The shaft holds the rotating bell of a drone's outrunner motor in its bearings. The propeller is screwed to the bell, so the shaft carries lift but no drive torque.

Datum: the bell's top face, measuring down.

- Bell: 12.00 mm bore, 0 to 14 mm; it must not creep or slip upward under 216 N of lift.
- Bearings: 12 mm bore, at 14 to 22 and 36 to 44 mm, with a spacer between. Their inner rings turn with the shaft.
- A 0.3 mm shim and a standard 12 × 1 mm circlip hold the stack from below.
- Propeller hub: centred above the bell by a 15.02 mm bore, 3 mm deep.
- The speed controller begins 50 mm down.
- Up to 4,400 rpm, outdoors in spray.
- As light as is sensible; 2,000 a year.

Lift goes from the bell into the shaft and from the shaft into the lower bearing. A head on top takes the first step: 15 mm across and 2 mm high, it stops the bell from rising. It also centres the propeller hub, with 0.02 mm of play. At the other end the circlip pushes the inner rings up.

Two fits share one bar. The bearing seats are 12.005 mm, a light press. The last 12.5 mm under the head grow to 12.025 mm, which grips the bell. At 12.05 mm it would grip too hard: 0.05 mm of interference stresses the bell's boss, die-cast aluminium 20 mm across, to about 260 MPa, and it yields at about 160. Half the interference halves the stress to about 130 MPa and still holds the bell fast.

The groove is 11.5 mm across and 1.1 mm wide, with 2.6 mm of shaft below it. A 7 mm bore, 44 mm deep from below, saves about 13 g. At the groove 65 mm² remain, so 216 N pulls with only 3 MPa.

Stainless 303 resists the spray and turns freely. Every surface is round, so a lathe shapes the whole part; the bearing seats are then ground, since their k5 fit allows only 12.001 to 12.009 mm, and so is the length in the bell, whose boss would yield above 12.03 mm.

CAD program (CadQuery, mm):

```python
"""Motor shaft. z runs upward, and the bell's top face is at z = 54."""

import cadquery as cq

TOWER_TOP = 40
SHAFT_D = 12
BEARING_Z = (10, 32)
BELL_TOP = 54
JOURNAL = SHAFT_D + 0.005
HEAD_D, HEAD_H, SHAFT_Z, CLIP_GROOVE = 15, 2, 6, 11.5
SHAFT_BORE, SHAFT_HOLLOW = 7, 44
SHIM_T = 0.3  # chosen at assembly to fill the room under the inner rings
CLIP_Z = BEARING_Z[0] - SHIM_T


def shaft_profile():
    """(radius, z), from the lower end: k5 for the bearings; the bell is pressed up to the head."""
    r, tight, clip = JOURNAL / 2, SHAFT_D / 2 + 0.0125, CLIP_Z  # tight: 12.025 mm across; the bell's boss would yield above 12.03
    return [(0, SHAFT_Z), (r - 0.9, SHAFT_Z), (r, SHAFT_Z + 0.9), (r, clip - 1.1), (CLIP_GROOVE / 2, clip - 1.1), (CLIP_GROOVE / 2, clip), (r, clip), (r, TOWER_TOP + 0.5), (tight, TOWER_TOP + 1.5),
            (tight, BELL_TOP), (HEAD_D / 2, BELL_TOP), (HEAD_D / 2, BELL_TOP + HEAD_H), (0, BELL_TOP + HEAD_H)]


shaft = (
    cq.Workplane("XZ")
    .polyline(shaft_profile())
    .close()
    .revolve(360, (0, 0, 0), (0, 1, 0))
)
bore = cq.Workplane("XY", origin=(0, 0, SHAFT_Z)).circle(SHAFT_BORE / 2).extrude(SHAFT_HOLLOW)

result = shaft.cut(bore)
```
